One beam has to do two jobs in a pen plotter kit, so 4,000 are needed a year. Positions are from its middle, and pairs of M4 screws lie 16 mm apart across it.

On the carriage it lies on two slide blocks, with pairs at +48 and −32 mm, and a post hangs under it from a pair at 0. An M4 hook screw stands on the centre line at +16 mm, and a bracket with circuit boards is screwed to the end face at −56 mm by two M4 screws, also 16 mm apart. A belt pulls across the beam with up to 69 N, 16 mm above it.

Under the frame it hangs by M4 screws at −16 and −48 mm, 8 mm off the centre line. There it carries a 0.28 kg motor on a pair at +48 mm, and a board by screws at 0 and +16 mm on the same line as the hanging screws.

Apart from the hook, every screw through the beam sits a multiple of 16 mm from the middle, in one of two rows 16 mm apart. A beam drilled at that pitch therefore does both jobs, and only the hook and the end face need something extra.

I use an 8 × 24 mm extrusion in 6063-T6, sawn to 112 mm, which is seven pitches, then drilled and anodised. The 14 holes are 4.1 mm, clear for M4. A slot 3.3 mm wide and 6.6 mm deep runs along the middle of the upper face. At +16 mm it is tapped M4 right through its 1.4 mm floor, which fixes the hook's place.

Two 3.3 mm ports run the whole length in line with the hole rows. At the −56 mm end they are tapped M4, 8 mm deep, for the board bracket; the other end stays plain.

The belt's 69 N, 16 mm up, makes 1.1 N·m. On screws 16 mm apart that is 69 N each, which is little for M4. Under the frame the hook's thread is simply unused.

The part in build123d (millimetres):

```python
"""Long beam."""

from build123d import *

GRID = 8
PITCH = 2 * GRID
HOLE = 4.1
M4 = 4
M4_CORE = 3.3
BEAM_W, BEAM_T = 24, 8
BEAM_CORNER = 0.5
SLOT_W = M4_CORE
SLOT_DEPTH = 6.6
M4_PITCH, SERRATION, SERRATIONS = 0.7, 0.45, 8  # the slot's walls carry the flanks of an M4 thread: pitch, depth, grooves in a wall
PORT_LOBES, PORT_LOBE_W = ((45, 3.6), (135, 3.6), (270, 2.8)), 1
PORT_THREAD = 8
SIDE_L = 496
LONG_L = 112
GANTRY_L = 96
POST_L = 80
SHORT_L = 48
CLAMP_L = 16
SIDE_HOLES = [group + k * PITCH for group in (-224, -112, 0, 112, 224) for k in (-1, 0, 1)]
HOOK = PITCH
UP = (0, 0, 1)
UNDER_Z = (Align.CENTER, Align.CENTER, Align.MAX)


def at(x, y, z, z_dir=UP, x_dir=None):
    return Location(Plane((x, y, z), x_dir=x_dir, z_dir=z_dir))


def beam_holes(length):
    return [k * PITCH - length / 2 + GRID for k in range(length // PITCH)]


def slot_section():
    """The screw slot, its mouth on x = 0 and its floor toward -x; the grooves of its two walls are half a pitch apart."""
    with BuildSketch() as slot:
        Rectangle(2 * SLOT_DEPTH, SLOT_W)
        for side in (-1, 1):
            with Locations(*[(-(k + 1.5 + side / 4) * M4_PITCH, side * SLOT_W / 2) for k in range(SERRATIONS)]):
                RegularPolygon(SERRATION, 3, rotation=90 * side)
    return slot.sketch


def flat_section():
    """8 x 24: a slot between two screw ports, each relieved by three lobes."""
    with BuildSketch() as section:
        with Locations((0, BEAM_T / 2)):
            RectangleRounded(BEAM_W, BEAM_T, BEAM_CORNER)
            with GridLocations(PITCH, 0, 2, 1):
                Circle(M4_CORE / 2, mode=Mode.SUBTRACT)
                for turn, reach in PORT_LOBES:
                    SlotOverall(reach, PORT_LOBE_W, rotation=turn, align=(Align.MIN, Align.CENTER), mode=Mode.SUBTRACT)
        with Locations((0, BEAM_T)):
            add(slot_section(), rotation=90, mode=Mode.SUBTRACT)
    return section.sketch


def flat_beam(length, holes=None, tapped_ends=(), slot_taps=()):
    """Along x, the plain face on z = 0, the slot up."""
    with BuildPart() as beam:
        extrude(Plane.YZ * flat_section(), amount=length / 2, both=True)
        with Locations(*[(x, s * GRID, BEAM_T) for x in holes or beam_holes(length) for s in (-1, 1)]):
            Hole(HOLE / 2)
        for end in tapped_ends:
            with Locations(*[at(end * length / 2, s * GRID, BEAM_T / 2, (end, 0, 0)) for s in (-1, 1)]):
                Cylinder(M4 / 2, PORT_THREAD, align=UNDER_Z, mode=Mode.SUBTRACT)
        for x in slot_taps:
            with Locations((x, 0, BEAM_T)):
                Hole(M4 / 2)
    return beam.part


FLAT_BEAMS = {"side": dict(length=SIDE_L, holes=SIDE_HOLES, tapped_ends=(-1, 1)),
              "long": dict(length=LONG_L, tapped_ends=(-1,), slot_taps=(HOOK,)),
              "gantry": dict(length=GANTRY_L),
              "post": dict(length=POST_L, tapped_ends=(1,)),
              "short": dict(length=SHORT_L, tapped_ends=(1,)),
              "clamp": dict(length=CLAMP_L)}

result = flat_beam(**FLAT_BEAMS['long'])
```
